This beam carries the right-hand running gear of a tracked vehicle; 12 are needed a year. Positions are x outward from the vehicle's middle, y back from its nose, z up from the ground. It bolts against two crossmembers that end at x 225, each with two M12 threads 24 mm apart, centred at y 205 and 548, z 157.5; the bolts pass in sleeves 20 mm across. Three fixed wheel axles, 28 mm thick, stand out at y 240, 445 and 650, z 130. A fourth, at z 155, slides from y 868 to 927 on a block 58 high and 31 wide, guided inside the beam. Each wheel runs at x 377 and may take 1.4 kN upward; the sliding one also pulls forward with 3 kN. The hull's floor is at z 180, the track begins at x 277, and 90 mm must stay clear below. Mud and water get in.

The beam has to guide a sliding block inside and resist twist from wheels that run 132 mm outside its middle. A closed box does both, so I saw it from 80 × 40 × 3 section in S355, 858 long. Its inside, 74 × 34, leaves room for shoes round the block. Its underside is at z 100.

The worst section is at the rear bolts. The sliding wheel's 1.4 kN acts 367 mm behind them, and its 3 kN pull bends the beam sideways. Together they make about 100 MPa, under a third of the yield.

The axle holes go through both walls, so each axle is welded at two places. At the bolts the inner wall has 13 mm holes and the outer wall 20.25, which lets the sleeves in from outside. A slot 87 × 29 in the outer wall passes the sliding axle, and its ends limit the travel. Side holes and slot are cut in one set-up. Two 10 mm holes drain the bottom.

CAD program (CadQuery, mm):

```python
"""Right beam. y runs back from the vehicle's nose, but x = 0 and z = 0 lie in the middle of the section, 245 out from the vehicle's middle and 140 above the ground. x points inward here, so the outer wall is at -x."""

import cadquery as cq

BOTH = (1, -1)
FLOOR_Z = 180
TRACK_T = 40
ROAD_D, ROAD_YS, IDLER_D, IDLER_Y = 180, (240, 445, 650), 230, 912
ROAD_Z, IDLER_Z = TRACK_T + ROAD_D / 2, TRACK_T + IDLER_D / 2
AXLE_D = 28
BEAM_W = 40
BEAM_H = 80
BEAM_WALL = 3
BEAM_R = 6
BEAM_YS = (172, 1030)
DRAIN_D, DRAIN_YS = 10, (685, 860)
BEAM_Z = FLOOR_Z - BEAM_H / 2
CROSS_YS = (205, 548)
CROSS_H = 45
CROSS_SCREWS = 24
CROSS_Z = FLOOR_Z - CROSS_H / 2
SLIDE_RANGE = (-44, 15)
SLIDE_SLOT = AXLE_D + 1
SLEEVE_D = 20
SLEEVE_BORE = 13


def bar(width, height, radius):
    """A bar as long as the beam, its long edges rounded."""
    return (
        cq.Workplane("XY", origin=(0, BEAM_YS[0], 0))
        .box(width, BEAM_YS[1] - BEAM_YS[0], height, centered=(True, False, True))
        .edges("|Y")
        .fillet(radius)
    )


side = -1

outer = side * BEAM_W / 2
beam = bar(BEAM_W, BEAM_H, BEAM_R).cut(
    bar(BEAM_W - 2 * BEAM_WALL, BEAM_H - 2 * BEAM_WALL, BEAM_R - BEAM_WALL)
)

axles = (
    cq.Workplane("YZ", origin=(outer, 0, 0))
    .pushPoints([(y, ROAD_Z - BEAM_Z) for y in ROAD_YS])
    .circle((AXLE_D + 0.25) / 2)
    .extrude(-side * BEAM_W)
)

screws = [(y + t * CROSS_SCREWS / 2, CROSS_Z - BEAM_Z) for y in CROSS_YS for t in BOTH]
bores = cq.Workplane("YZ").pushPoints(screws).circle(SLEEVE_BORE / 2).extrude(-side * BEAM_W)
sleeves = cq.Workplane("YZ").pushPoints(screws).circle((SLEEVE_D + 0.25) / 2).extrude(side * BEAM_W)

slot = (
    cq.Workplane("YZ")
    .center(IDLER_Y + sum(SLIDE_RANGE) / 2, IDLER_Z - BEAM_Z)
    .slot2D(SLIDE_RANGE[1] - SLIDE_RANGE[0] + AXLE_D, SLIDE_SLOT)
    .extrude(side * BEAM_W)
)

drains = (
    cq.Workplane("XY", origin=(0, 0, -BEAM_H / 2))
    .pushPoints([(0, y) for y in DRAIN_YS])
    .circle(DRAIN_D / 2)
    .extrude(BEAM_WALL)
)

result = beam.cut(axles).cut(bores).cut(sleeves).cut(slot).cut(drains)
```
